We need 500 wall panels a year for a cleanroom air shower, one for each side wall, to close the shaft that carries filtered air at up to 375 Pa beside the user's head. Taking the corner between door frame and lower panel as datum, the next panel begins 962.5 mm along and the ceiling is 335.5 mm up, and joints of 5 mm to both panels, 2 mm to the frame and 3 mm to the ceiling are wanted. The rails lie 12 mm behind the wall's face and take a hollow gasket squeezed to 11 mm; the upper one has M4 nuts 320.5 mm up, at 80, 480 and 880 mm along, while five separate hooks on the panel's back catch the lower one, so that the joint at face height shows no screws and wipes clean with 70% isopropanol.

The panel must hold a gasket shut against air pressure and show a plain face, so I make it a shallow tray of 955.5 × 327.5 mm. It is 1 mm 304, which stands the daily isopropanol without a coating, laser cut through its film, folded and passivated.

All four edges are folded back 12 mm. They stop on the rails, so tightening a screw can't crush the gasket: behind the 1 mm face it always has 11 mm. The folds also stiffen the edges between the screws, which are 400 mm apart.

The air pushes with 375 × 0.313 m² = 117 N. The three screws above take half of that, about 20 N each, and the five hooks below take the rest, about 12 N each.

The only holes are three of 7.1 mm, 12 mm below the upper edge. Each takes a pressed-in spacer that leads the screw's clamping force straight to the rail and keeps the sheet from dishing. The lower part has no hole to collect dirt.

CAD program (FreeCAD, mm):

```python
"""Upper panel, drawn about its own middle: x runs along the wall away from the door frame, y up, z from the face into the wall.
The constants place it in the cabin: along the wall from the cabin's middle, and in height from the ground."""

import math

import FreeCAD as App
import Part
from FreeCAD import Vector

DEPTH = 1500
HALF = DEPTH / 2
CEILING = 1980
T = 1.0
PLAY = 0.2  # between sheet edges that meet; sealed with silicone
FRAME_D = 70
REBATE = 12
WALL_V = HALF - FRAME_D
HIGH_JOINT, JOINT = 1647, 5
BAY_JOINT = 280
PANEL_V, EDGE = WALL_V - 2, 12
UPPER_PANEL = (-PANEL_V, BAY_JOINT - JOINT / 2, HIGH_JOINT + JOINT / 2, CEILING - 3)
SCREW_V = (-600, -200, 200, 600)
UPPER_SCREW_V = SCREW_V[:3]
HEAD_SCREWS = [(v, UPPER_PANEL[3] - EDGE) for v in UPPER_SCREW_V]
STANDOFF_HOLE = {3: 4.2, 4: 7.1}
Z = Vector(0, 0, 1)


def middle(panel):
    return (panel[0] + panel[1]) / 2, (panel[2] + panel[3]) / 2


def from_middle(panel, points):
    return [(v - middle(panel)[0], z - middle(panel)[1]) for v, z in points]


def holes(d, points, reach=5):
    """Holes along z, reaching so far to each side of their points."""
    return [Part.makeCylinder(d / 2, 2 * reach, Vector(x, y, -reach)) for x, y in points]


def flange(a, b, height, t=T, ears=0):
    """A flange folded up from a plate on z = 0. Its outer face runs from a to b, with the plate on the left; ears close the corners."""
    along = (b - a).normalize()
    out = along.cross(Z)

    def at(u, z):
        return a + out * u + Z * z

    # The bend has an inside radius of t
    c = math.sqrt(0.5)
    bend = Part.Wire([
        Part.Arc(at(-2 * t, 0), at(-2 * t + 2 * t * c, 2 * t - 2 * t * c), at(0, 2 * t)).toShape(),
        Part.LineSegment(at(0, 2 * t), at(-t, 2 * t)).toShape(),
        Part.Arc(at(-t, 2 * t), at(-2 * t + t * c, 2 * t - t * c), at(-2 * t, t)).toShape(),
        Part.LineSegment(at(-2 * t, t), at(-2 * t, 0)).toShape(),
    ])
    upright = Part.makePolygon([at(-t, 2 * t), at(0, 2 * t), at(0, height), at(-t, height), at(-t, 2 * t)])
    upright.translate(along * -ears)
    length = (b - a).Length
    return [
        Part.Face(bend).extrude(along * length),
        Part.Face(upright).extrude(along * (length + 2 * ears)),
    ]


def tray(length, width, height, t=T):
    """A plate about the origin with four flanges folded up."""
    x, y, bend = length / 2, width / 2, 2 * t
    plate = Part.makeBox(length - 2 * bend, width - 2 * bend, t, Vector(bend - x, bend - y, 0))
    flanges = []
    for s in (1, -1):
        flanges += flange(Vector(s * (bend - x), -s * y, 0), Vector(s * (x - bend), -s * y, 0), height, t, t - PLAY)
        flanges += flange(Vector(s * x, s * (bend - y), 0), Vector(s * x, s * (y - bend), 0), height, t, t - PLAY)
    return plate.multiFuse(flanges).removeSplitter()


def wall_panel(panel, screws):
    """A stainless tray, face down. Its edges, and a spacer at each screw, stop on the rails and set the squeeze of its gasket."""
    sheet = tray(panel[1] - panel[0], panel[3] - panel[2], REBATE)
    return sheet.cut(holes(STANDOFF_HOLE[4], from_middle(panel, screws)))


result = wall_panel(UPPER_PANEL, HEAD_SCREWS)
Part.show(result)
```
